The drone's tail is an arch: two fins lean inward and a level bridge joins their tops. This part is the bend between a fin and the bridge. The same part is used on both sides, 120 a year.

Both end faces have the same symmetric NACA four-digit section, chord 106 mm and 11.3 mm thick, with a trailing edge of 1 mm. The bend turns through 45 degrees on a 60 mm radius, measured to the middle of the section. From the fin and from the bridge, two carbon rods stick out square to each face: one of 4 mm diameter, 33 mm behind the leading edge, and one of 3 mm, 60 mm behind it. They may be cut to suit, up to 20 mm long.

In flight the fin's air load bends the joint with up to 0.5 N m. It sits high and far aft, so keep it light.

The rods bring the load in, so the bend only has to pass it from one pair to the other. Foaming PLA does this at low weight. The piece prints on one end face and leans over by 45 degrees at most, so it needs no support.

Front and rear are hollow under a 0.8 mm skin. Between them, from 28 to 65 mm behind the leading edge, the shape is solid and holds all four rod sockets.

The sockets are 14.3 mm deep and 0.2 mm over the rods for glue. A straight hole in a curved body drifts towards the outside; at this depth it is 1.7 mm off centre, and about 1.5 mm of wall remains. At about 20 mm deep they would break through. If the 4 mm rod took the whole 0.5 N m, it would see 500 / 6.3 = 80 MPa, which carbon carries easily. Both ends are alike, so one print serves left and right, turned end for end.

The model, in CadQuery:

```python
"""Tail corner. The fin's top section, swung over to the bridge.

y = 0 is the face on the fin at the right, and the face on the bridge at the left.
x runs forward, with the section's leading edge at x = -704.
"""

import math
import cadquery as cq

GLUE_GAP = 0.1
TRAILING_EDGE = 1
SKIN = 0.8
HINGE_ROD = 3
LEAN, CORNER_RADIUS = 45, 60
FIN_LEAD, FIN_CHORD, FIN_THICK = -704, 106, 11  # at the top
RUDDER_X, FIN_SPAR_X, FIN_SPAR_D, FIN_SOCKET = -764, -737, 4, 14


def foil_point(t):
    """The NACA four-digit outline: t is the root of the share of the chord, negative on the underside."""
    u = t * t
    half = 5 * FIN_THICK * (0.2969 * abs(t) - 0.126 * u - 0.3516 * u**2 + 0.2843 * u**3 - 0.1036 * u**4) + TRAILING_EDGE * u / 2
    return cq.Vector(FIN_LEAD - u * FIN_CHORD, math.copysign(half, t))


def foil_side(wall, start, end, steps=8):
    """Points and end tangents of one side, or of the inside of a skin of that wall."""

    def inset(t):
        way = (foil_point(t + 1e-5) - foil_point(t - 1e-5)).normalized()
        return foil_point(t) + cq.Vector(-way.y, way.x) * wall

    step = (end - start) / steps
    points = [inset(start + k * step) for k in range(steps + 1)]
    ways = [(inset(t + 1e-3) - inset(t - 1e-3)) * (step / 2e-3) for t in (start, end)]
    return points, ways


def swung_foil(wall=0):
    """The section, or the inside of its skin, swung round the corner."""
    end = 1
    while wall and 2 * foil_point(end).y < 2 * wall + TRAILING_EDGE:
        end -= 0.0005
    under, under_ways = foil_side(wall, -end, 0)
    top, top_ways = foil_side(wall, 0, end)
    places = [float(k) for k in range(len(top))]
    return (
        cq.Workplane("XZ")
        .spline(under, tangents=under_ways, parameters=places, scale=False)
        .spline(top, tangents=top_ways, parameters=places, scale=False)
        .lineTo(under[0].x, under[0].y)
        .wire()
        .revolve(LEAN, (0, -CORNER_RADIUS), (-1, -CORNER_RADIUS))
    )


FIN_SPAR, RUDDER_ROD = (FIN_SPAR_X, 0, FIN_SPAR_D), (RUDDER_X, 0, HINGE_ROD)

core = cq.Workplane(origin=(RUDDER_X - 5, -10, -80)).box(FIN_SPAR_X - RUDDER_X + 10, 90, 100, centered=False)
hollow = swung_foil(SKIN).cut(core)
corner = swung_foil().cut(hollow)

for x, z, d in (FIN_SPAR, RUDDER_ROD):
    socket = cq.Workplane("XZ").center(x, z).circle(d / 2 + GLUE_GAP)
    near = socket.extrude(-(FIN_SOCKET + 0.3))
    far = (
        cq.Workplane("XZ")
        .center(x, z)
        .circle(d / 2 + GLUE_GAP)
        .extrude(FIN_SOCKET + 0.3)
        .rotate((0, 0, -CORNER_RADIUS), (1, 0, -CORNER_RADIUS), -LEAN)
    )
    corner = corner.cut(near).cut(far)

result = corner
```
